The raking head of a tractor rake turns on this part, which is fixed in a 50 mm square boom with 4 mm walls. Measure down from the boom's top face.

- The boom has a 34 mm hole in its top and a 30 mm hole in its floor. Each is countersunk from outside, 3 mm deep at 90°, for the weld.
- Below it, an 8 mm deck with a 30 mm hole, countersunk alike in its top to clear the weld, and a 6 mm beam with a 26 mm hole turn together. The beam's underside is 48 mm below the deck's top.
- An M16 × 130 bolt runs down the middle, with a 30 mm washer and a nut at the bottom. It must be fully tight, at 120 N m, while the head keeps a nominal 1 to 2 mm of end play.

The worst load is 2,000 N acting 310 mm below the boom's floor. Grease is applied only at assembly, and soil and rain get in. 1,500 a year.

The load bends the sleeve with 620 N m where it leaves the boom. At 29.6 mm outside and 17 mm bore the section modulus is 2,269 mm³, so the stress is 273 MPa. At 120 N m on dry threads the bolt also presses the sleeve with about 37.5 kN, which over its 461 mm² adds 81 MPa. The compressed side then bears 354 MPa. That calls for S355, which yields at 355 MPa and leaves nothing for a tighter nut.

It is turned from thick tube in three steps:

- **Barrel**, 33.6 mm across and 46 mm long. Its shoulder stands on the boom's floor and locates it for welding in both walls.
- **Journal**, 29.6 mm, for the deck.
- **Spigot**, 25.6 mm and 9 mm long, for the beam. The smaller hole there lets the washer overlap the beam by 2 mm.

The total length is 99.5 mm. Below the shoulder, 53.5 mm less 4 of floor and 48 of head leaves 1.5 mm of end play, and the nut tightens against the sleeve alone. Journals and end seats are masked from the powder coat.

CAD program (FreeCAD, mm):

```python
"""Pivot sleeve. The king pin: welded through both walls of the boom, it stands down through deck and beam, which turn on it."""

import FreeCAD as App
import Part
from FreeCAD import Vector

BEAM_T = 6
TUBE = 50
TUBE_WALL = 4
SADDLE_H = 42
SLEEVE_HOLE, SPIGOT_HOLE = 30, 26  # the first in the deck and the boom's floor, the second in the beam
BARREL_HOLE = 34  # in the boom's top; the sleeve's barrel keeps that seam away from the bolt's seat
PIVOT_FIT, PIVOT_PLAY = 0.4, 1.5  # the head's play round the sleeve and along it, before the coats
BARREL_D, SLEEVE_D, SPIGOT_D = BARREL_HOLE - PIVOT_FIT, SLEEVE_HOLE - PIVOT_FIT, SPIGOT_HOLE - PIVOT_FIT
BARREL_L = TUBE - TUBE_WALL  # its shoulder stands on the boom's floor and sets the play
SLEEVE_L = TUBE + PIVOT_PLAY + SADDLE_H + BEAM_T
SLEEVE_BORE, SPIGOT_L = 17, 9  # the spigot is longer than the beam's thickness and the play together
CHAMFER = 1.5

TOP = Vector(0, 0, 0)
DOWN = Vector(0, 0, -1)

sleeve = Part.makeCylinder(SLEEVE_D / 2, SLEEVE_L - SPIGOT_L, TOP, DOWN)
bottom_edges = [e for e in sleeve.Edges if e.BoundBox.ZMax < -(SLEEVE_L - SPIGOT_L) + 0.1]
sleeve = sleeve.makeChamfer(CHAMFER, bottom_edges)

barrel = Part.makeCylinder(BARREL_D / 2, BARREL_L, TOP, DOWN)
spigot = Part.makeCylinder(SPIGOT_D / 2, SLEEVE_L, TOP, DOWN)
bore = Part.makeCylinder(SLEEVE_BORE / 2, SLEEVE_L + 2, Vector(0, 0, 1), DOWN)

sleeve = sleeve.multiFuse([barrel, spigot]).removeSplitter()
sleeve = sleeve.cut(bore).removeSplitter()

result = sleeve
Part.show(result)
```
